Grease for the two guide blocks on one rail of a linear module comes down a 3.3 mm duct in the carriage, and this part must lead it into both blocks. Measured down from the carriage's flat underside, the blocks' 2.2 mm oil holes lie at 3 mm and the top of the rail at 6 mm; the blocks' end faces stand 4.9 mm apart, and the duct's mouth is counterbored 5 mm wide and 5 mm deep. Grease arrives at about 5 bar, the rail runs past below and must not be touched, and 2,000 are needed a year.

A soft part can seal against both blocks without any fastener, so this is a moulded tee in NBR, which withstands grease.

The foot is 5.8 mm long and goes into a 4.9 mm gap, so the blocks squeeze it by 0.9 mm and press it round their oil holes. It is 8 mm wide and 5.1 mm deep. That leaves 1 mm of rubber below the cross hole and 0.9 mm above the rail, part of which the bulging foot takes up.

The 5.2 mm stem is pressed into the 5 mm counterbore and holds the feeder during assembly. It is 4.5 mm long, so it does not bottom, and its rim is chamfered to start it.

A 2 mm passage runs down the stem into a 2.2 mm cross hole. In the mould, a core pin forms the first and a slide the second.

A thicker stem can choke its own passage. At 5.4 mm its rubber would have a section of 19.8 mm² and the counterbore has only 19.6 mm², and rubber hardly loses volume, so the passage would stay open only as far as the stem could lengthen against the friction of the wall. At 5.2 mm, the stem's 18.1 mm² leave a passage of about 1.4 mm even if it cannot lengthen at all, and it is still 0.2 mm over the counterbore.

The part in build123d (millimetres):

```python
"""Feeder."""

from build123d import *

OIL_D, OIL_DROP, FEEDER_FOOT, STEM_D, STEM_L = 2.2, 3, (5.8, 8, 5.1), 5.2, 4.5  # the blocks' end caps squeeze the foot to 4.9; a thicker stem could choke its passage
LEAD_IN = 0.5
INLET_D = 2
ABOVE, BELOW = (Align.CENTER, Align.CENTER, Align.MIN), (Align.CENTER, Align.CENTER, Align.MAX)


with BuildPart() as feeder:
    Box(*FEEDER_FOOT, align=BELOW)
    Cylinder(STEM_D / 2, STEM_L, align=ABOVE)
    chamfer(feeder.edges().sort_by(Axis.Z)[-1], LEAD_IN)
    with Locations((0, 0, STEM_L)):
        Cylinder(INLET_D / 2, STEM_L + OIL_DROP, align=BELOW, mode=Mode.SUBTRACT)
    with Locations(Plane.YZ * Pos(0, -OIL_DROP)):
        Hole(OIL_D / 2)

result = feeder.part
```
